Outdoor air rises between a steel partition and a condenser coil, then leaves backwards through the coil. We need the part that holds the coil's right end at its distance and shuts that side of the air's way.

Measure from the lower front corner of the fins' right end. The partition's rear face is 35.1 mm in front. It has M4 studs 11 mm outward, at heights -12 and 306, and their nuts can be reached only from behind. The fins are 294 mm high and 36.4 mm deep. Their 7 mm tubes, later expanded to 7.3, lie 9.1 mm back from height 15.75 and 27.3 mm back from 5.25, 14 in each row at 21 mm pitch. Their U-ends stand out 17 mm. A foam frame presses on the plane of the fins' rear face, up to 18 mm outward. The case's side wall is 35 mm outward.

The coil weighs about 1.8 kg, half of it carried here. Rain and dust pass through. 2,000 a year, please.

The load is small: 1.8 x 9.81 / 2 = 8.8 N on two studs. One sheet of 1 mm galvanised steel, laser-cut and bent to a channel, therefore serves as bracket and air guide at once.

The channel's web is 71.5 mm deep. The rear half carries the coil; the front half bridges the 35.1 mm to the partition and closes the duct's side. Its 28 holes are 7.25 mm, so the tubes slide in and are then expanded tight.

Both flanges turn outward by 19 mm. The rear one gives the foam its 18 mm of land, and the U-ends lie protected between the two.

The rear flange would hide any nut on the front one. So the front flange runs on 20 mm above and below the coil, as ears, and there the rear flange and the rear half of the web are cut away. A socket then reaches both studs straight from behind. The ears' holes are 5.5 mm, with room for errors across two bends.

The model, in CadQuery:

```python
"""Condenser right plate. Its origin is the lower front corner of the last fin. It holds the coil off the partition and guides the air."""

import math
import cadquery as cq

T = 1  # panels; every inside bend radius is one thickness
TAB = 19  # riveted or bolted flange, over the outside
TAB_HOLE = 11  # its holes, from the outside of the bend
M5_CLEAR = 5.5
BACK = 164.5
CONDENSER_BACK = BACK - 2
WALL_Y = 90  # the partition's front face
TUBE_PITCH = 21
COLLAR_D = 7.25
ROW_PITCH = TUBE_PITCH * math.sin(math.radians(60))
COIL_DEPTH = 2 * ROW_PITCH
COIL_X, COIL_L = -153, 340
COIL_MID = COIL_X + COIL_L / 2
CONDENSER_Y, CONDENSER_Z, CONDENSER_TUBES = CONDENSER_BACK - COIL_DEPTH, 430, 14
CONDENSER_H = CONDENSER_TUBES * TUBE_PITCH
PLATE_EAR, PLATE_EDGE = 20, 8


def corners(centre, wide, high):
    return [(centre[0] + i * wide / 2, centre[1] + k * high / 2) for i in (-1, 1) for k in (-1, 1)]


def tube_rows(count, low_row):
    """The tubes of the front and the rear row, from the fin's lower front corner."""
    return [[((row + 0.5) * ROW_PITCH, (k + (0.25 if row == low_row else 0.75)) * TUBE_PITCH) for k in range(count)] for row in (0, 1)]


CONDENSER_ROWS = tube_rows(CONDENSER_TUBES, 1)
CONDENSER_CIRCUIT = sorted(CONDENSER_ROWS[0] + CONDENSER_ROWS[1], key=lambda tube: -tube[1])
CONDENSER_STUDS = corners((COIL_MID, CONDENSER_Z + CONDENSER_H / 2), COIL_L + 2 * TAB_HOLE, CONDENSER_H + 2 * (PLATE_EAR - PLATE_EDGE))


def block(xs, ys, zs):
    """A box between these limits."""
    size = [b - a for a, b in (xs, ys, zs)]
    return cq.Workplane("XY", origin=(xs[0], ys[0], zs[0])).box(*size, centered=False)


wall = WALL_Y + T - CONDENSER_Y
height = (-PLATE_EAR, CONDENSER_H + PLATE_EAR)

# the channel, with its bends
inside = block((T, TAB + T), (wall + T, COIL_DEPTH - T), height).edges("|Z and <X").fillet(T)
plate = block((0, TAB), (wall, COIL_DEPTH), height).edges("|Z and <X").fillet(2 * T).cut(inside)

# only the front part keeps its ears
for ear in ((-PLATE_EAR, 0), (CONDENSER_H, CONDENSER_H + PLATE_EAR)):
    plate = plate.cut(block((0, TAB), (0, COIL_DEPTH), ear))

# plain holes for the tubes
plate = plate.cut(cq.Workplane("YZ").pushPoints(CONDENSER_CIRCUIT).circle(COLLAR_D / 2).extrude(5, both=True))

# bolt holes in the partition flange
plate = plate.cut(
    cq.Workplane("XZ", origin=(0, wall, 0))
    .pushPoints([(TAB_HOLE, z - CONDENSER_Z) for _, z in CONDENSER_STUDS[:2]])
    .circle(M5_CLEAR / 2)
    .extrude(5, both=True)
)

result = plate
```
